Both antennas of a small quadcopter are held at its tail by this part. Datum: midway between the two rear posts, on the bottom plate; mm.

1. Posts 4 across stand 8.1 to each side, 24.5 tall between two plates. Fix to them without screws. Between the posts the upper plate has a notch 9.9 wide, which starts 7.9 ahead of them and is open aft.
2. The video antenna screws onto an SMA socket (thread 6.35, hexagon 8 across flats behind the panel). Its seat is 10.1 aft and 16.7 up, and it points aft, 43° above level. The socket must not turn when the antenna is tightened.
3. The radio antenna is a straight T, 147 long, lying crosswise 13.8 aft and 3.8 up. Its rubber hub is 4.5 thick, with a middle 15.6 long that swells to 5.2. It is pushed in from one side. A 1.1 coax leaves its middle.
4. It gets knocked in landings. Make 500 a year.

A raked seat, crosswise holes and upright sleeves point in three directions. Printing in nylon powder gives all of them in one piece, and PA12 takes knocks without splitting along layers.

The sleeves touch the posts on a land at each end, printed at 3.91 mm and reamed to 3.97. When finished they are 0.04 mm taller than the posts, for the upper plate to nip them. But a powder print scatters by about 0.2 mm over this height, so many sleeves printed to size would come out too short to be nipped, and only the lands' grip would hold them. The flat underside therefore has 0.3 mm more, and is faced after printing until the sleeves measure 24.54 mm. Even the shortest print, at 24.84 - 0.2 = 24.64 mm, leaves 0.1 mm to take off.

The SMA seat is 2.5 mm thick. Its hole is drawn at 6.7 mm, as it prints about 0.2 small. Behind it a hexagonal pocket, 8.3 mm across flats, stops the socket turning.

Below, the part is hollow between two 3 mm cheeks. The hub's thick middle squeezes through one 4.4 mm hole and catches between the cheeks. A slot beside the right-hand hole passes the coax. Two 3.2 mm bores beside the seat can take aerial tubes.

The model, in FreeCAD:

```python
"""Tail mount: two sleeves on the rear posts, and a wedge whose raked face takes the SMA socket.

x points to the craft's left, y aft and z up. The brief's datum is at (0, 61.4, 7).
"""

import math
import FreeCAD as App
import Part
from FreeCAD import Vector

POST_D = 4
POST_L = 24.5
REAR_POST = (8.1, 61.4)
KEEL_H = 4.5
SOLE_T = 2.5
ARM_Z = KEEL_H + SOLE_T
TOP_Z = ARM_Z + POST_L
SLEEVE_R, SLEEVE_RELIEF, SLEEVE_LAND = 3.2, POST_D + 0.3, 2.5
SLEEVE_BORE = POST_D - 0.09
SLEEVE_H = POST_L + 0.04  # when faced; nipped by the top plate
FACING = 0.3  # stock under the part, more than a print's scatter in height
RAKE, SEAT_Y, SEAT_Z, SEAT_T = 43, 71.5, 23.7, 2.5
TAIL_END, TAIL_CHEEK, DIPOLE_Y, DIPOLE_Z, DIPOLE_D = 79.2, 3, 75.2, 10.8, 4.4
SMA_HOLE = 6.7
SMA_HEX = 8
COAX_D = 1.13


def outline(corners):
    """A face through corners (x, y, radius), each rounded by its radius."""
    ends = []
    for before, (x, y, r), after in zip(corners[-1:] + corners, corners, corners[1:] + corners[:1]):
        tip = Vector(x, y, 0)
        a = (Vector(before[0], before[1], 0) - tip).normalize()
        b = (Vector(after[0], after[1], 0) - tip).normalize()
        half = a.getAngle(b) / 2
        middle = tip + (a + b).normalize() * (r / math.sin(half) - r)
        ends.append((tip + a * (r / math.tan(half)), middle, tip + b * (r / math.tan(half))))
    edges = []
    for (_, _, r), (start, middle, end), (following, _, _) in zip(corners, ends, ends[1:] + ends[:1]):
        if r:
            edges.append(Part.Arc(start, middle, end).toShape())
        edges.append(Part.LineSegment(end, following).toShape())
    return Part.Face(Part.Wire(edges))


def both_sides(half):
    return half + [(-x, y, r) for x, y, r in reversed(half)]


def slot(length, width):
    """A face with round ends, centred on the origin and lying along x."""
    r = width / 2
    c = length / 2 - r
    return Part.Face(Part.Wire([
        Part.LineSegment(Vector(-c, -r, 0), Vector(c, -r, 0)).toShape(),
        Part.Arc(Vector(c, -r, 0), Vector(c + r, 0, 0), Vector(c, r, 0)).toShape(),
        Part.LineSegment(Vector(c, r, 0), Vector(-c, r, 0)).toShape(),
        Part.Arc(Vector(-c, r, 0), Vector(-c - r, 0, 0), Vector(-c, -r, 0)).toShape(),
    ]))


def prism(face, plane, low, high):
    """A face drawn in x and y, extruded between two heights above a plane."""
    solid = face.translated(Vector(0, 0, low)).extrude(Vector(0, 0, high - low))
    return solid.transformed(plane.toMatrix())


def turned(profile):
    """A solid of revolution about z from (radius, z) points, upwards."""
    parts = []
    for (r, z), (next_r, next_z) in zip(profile, profile[1:]):
        if r == next_r:
            parts.append(Part.makeCylinder(r, next_z - z, Vector(0, 0, z)))
        else:
            parts.append(Part.makeCone(r, next_r, next_z - z, Vector(0, 0, z)))
    return parts[0].fuse(parts[1:])


XY = App.Placement()
XZ = App.Placement(Vector(0, 0, 0), App.Rotation(Vector(1, 0, 0), 90))
YZ = App.Placement(Vector(0, 0, 0), App.Rotation(Vector(1, 1, 1), 120))
RAKED = App.Placement(Vector(0, SEAT_Y, SEAT_Z), App.Rotation(Vector(1, 0, 0), RAKE - 90))


def post_bore():
    """The way of a post through a sleeve: a lead-in, a land, a relief and a second land."""
    r, relief, land = SLEEVE_BORE / 2, SLEEVE_RELIEF / 2, ARM_Z + SLEEVE_LAND
    lower = [(r + 0.3, ARM_Z), (r, ARM_Z + 0.3), (r, land), (relief, land + 0.5)]
    upper = [(x, 2 * ARM_Z + SLEEVE_H - z) for x, z in reversed(lower)]
    return turned([(r + 0.3, ARM_Z - FACING)] + lower + upper)


def on_seat(down, under=0):
    point = RAKED.multVec(Vector(0, down, -under))
    return point.y, point.z


def raked(shape, x, y, z):
    return shape.translated(Vector(x, y, z)).transformed(RAKED.toMatrix())


def spun(shape, angle):
    return shape.rotated(Vector(0, 0, 0), Vector(0, 0, 1), angle)


post_x, post_y = REAR_POST
half, wall, top = post_x + SLEEVE_R, post_y + SLEEVE_R, ARM_Z + SLEEVE_H

side_view = outline([(post_y, ARM_Z, 0), (TAIL_END, ARM_Z, 2.5), (TAIL_END, 12.5, 2.5), (*on_seat(5.5), 2), (*on_seat(-10), 0), (wall, top, 0), (post_y, top, 0)])
front_view = outline(both_sides([(half, ARM_Z, 0), (half, 22, 3), (post_x - 1, top, 0)]))
tail = prism(side_view, YZ, -half, half).common(prism(front_view, XZ, -TAIL_END, -post_y))

# the underside's stock, faced off after printing until the sleeves measure SLEEVE_H
underside = ARM_Z - FACING
tail = tail.fuse(Part.makeBox(2 * half, TAIL_END - 2.5 - post_y, FACING, Vector(-half, post_y, underside)))
tail = tail.removeSplitter()
tail = tail.cut(Part.makeBox(2 * post_x, 2.6, POST_L + FACING, Vector(-post_x, post_y - 1.3, underside)))

# a blind boss over the socket, and a bored one for an aerial tube on each side
boss = turned([(4, 0), (4, 10), (3.4, 10.6)])
tail = tail.fuse(raked(boss, 0, -10.3, -4))
gap = post_x - SLEEVE_R
tail = tail.cut(Part.makeBox(2 * gap, 10, TOP_Z - 0.5, Vector(-gap, post_y + 1.3 - 10, 0)))
boss = turned([(1.2, -9), (4, -4.5), (4, -2), (3, -0.5)])
for side in (1, -1):
    # seams are turned into the body
    tail = tail.fuse(raked(spun(boss, 90 + 90 * side), side * 9.4, 2.4, 0))
    sleeve = spun(Part.makeCylinder(SLEEVE_R, SLEEVE_H + FACING), 90 + 45 * side)
    tail = tail.fuse(sleeve.translated(Vector(side * post_x, post_y, underside)))
tail = tail.removeSplitter()

# hollow between the cheeks
inside = half - TAIL_CHEEK
hollow = outline([(wall + 0.4, 0, 0), (TAIL_END + 2, 0, 0), (*on_seat(9, SEAT_T + 2), 0), (*on_seat(-2, SEAT_T + 2), 0), (wall + 0.4, 22, 0)])
tail = tail.cut(prism(hollow, YZ, -inside, inside))
notch = outline(both_sides([(inside, 75.6, 3.5), (inside, TAIL_END + 2, 0)]))
tail = tail.cut(prism(notch, XY, 0, TOP_Z))
tail = tail.cut(Part.makeCylinder(DIPOLE_D / 2, 2 * (half + 3), Vector(-half - 3, DIPOLE_Y, DIPOLE_Z), Vector(1, 0, 0)))
tie = spun(slot(6, 2.2), 35).translated(Vector(69, 13.3, 0))
tail = tail.cut(prism(tie, YZ, -half - 3, half + 3))
# the right cheek lets the dipole's coax pass beside its hub
coax = slot(3, COAX_D + 0.3).translated(Vector(DIPOLE_Y - DIPOLE_D / 2, DIPOLE_Z, 0))
tail = tail.cut(prism(coax, YZ, -half, 0))
for side in (1, -1):
    tail = tail.cut(raked(Part.makeCylinder(1.6, 5), side * 9.8, 2.4, -5))

# the socket's hole, and the hexagon that keeps it from turning
tail = tail.cut(raked(Part.makeCylinder(SMA_HOLE / 2, SEAT_T), 0, 0, -SEAT_T))
corner_r = (SMA_HEX / 2 + 0.15) / math.cos(math.radians(30))
corners = [Vector(corner_r * math.cos(math.radians(a)), corner_r * math.sin(math.radians(a)), 0) for a in range(30, 390, 60)]
hexagon = Part.Face(Part.makePolygon(corners + corners[:1]))
tail = tail.cut(prism(hexagon, RAKED, -SEAT_T - 20, -SEAT_T))

# the posts, and a window in the front of each sleeve
window_z = ARM_Z + POST_L / 2
for x in (post_x, -post_x):
    tail = tail.cut(post_bore().translated(Vector(x, post_y, 0)))
    ellipse = Part.Ellipse(Vector(x, window_z + 5.8, 0), Vector(x - 1.7, window_z, 0), Vector(x, window_z, 0))
    window = Part.Face(Part.Wire([ellipse.toShape()]))
    tail = tail.cut(prism(window, XZ, -post_y, -post_y + SLEEVE_R + 1))

result = tail
Part.show(result)
```
